Between each phenolic side wall of a camera gimbal's frame and the metal pieces that cross the frame there is a 2 mm gap, which this part fills while it stiffens the joint; each gimbal has two, so 100 a year. Taking the midpoint of the crosspiece's two M3 screws as datum, with x forward, those screws stand at (0, ±7) and those of two 6 mm round posts at (28, ±11). Each side carries up to 4.3 N at 3 g, acting 76 mm forward of the datum.

4.3 N at 76 mm is 0.33 N m, which the crosspiece's screws take as a pair of 23 N forces, 14 mm apart. A metal strut from the posts back to those screws relieves the laminate of part of this.

The strut follows the load: a 6 mm wide bar joins the two posts, a diagonal runs from the upper post to the lower screw of the crosspiece, and a third bar joins the crosspiece's two screws. That weighs about half as much as a full plate over the same four holes. Round each 3.2 mm hole it widens to 8 mm, so a 6 mm post has metal under its whole end. It is laser-cut from 2 mm 5052, the thickness of the gap, then tumbled and anodised. Being flat, one shape serves both sides.

The model, in CadQuery:

```python
"""Side stiffener. Ties the two posts to the end of the yoke, which is the frame's crosspiece.

Here x points backward and y up, and the datum between the yoke's screws lies at (69, 0).
"""

import math

import cadquery as cq

M3_CLEAR = 3.2
YOKE_X = 65
YOKE_T = 8
YOKE_SCREW_PITCH = 14
STIFFENER_T = 2
STIFFENER_W = 6
POST_X = 41
POST_PITCH = 22
FRAME_SCREWS = [(x, side * pitch / 2) for x, pitch in ((POST_X, POST_PITCH), (YOKE_X + YOKE_T / 2, YOKE_SCREW_PITCH)) for side in (-1, 1)]

low_post, high_post, low_yoke, high_yoke = FRAME_SCREWS
stiffener = cq.Workplane("XY").pushPoints(FRAME_SCREWS).circle(4).extrude(STIFFENER_T)
for a, b in ((low_post, high_post), (high_post, low_yoke), (low_yoke, high_yoke)):
    dx, dy = b[0] - a[0], b[1] - a[1]
    strip = (
        cq.Workplane("XY")
        .center((a[0] + b[0]) / 2, (a[1] + b[1]) / 2)
        .slot2D(math.hypot(dx, dy) + STIFFENER_W, STIFFENER_W, math.degrees(math.atan2(dy, dx)))
        .extrude(STIFFENER_T)
    )
    stiffener = stiffener.union(strip)

screw_holes = cq.Workplane("XY").pushPoints(FRAME_SCREWS).circle(M3_CLEAR / 2).extrude(STIFFENER_T)
result = stiffener.cut(screw_holes)
```
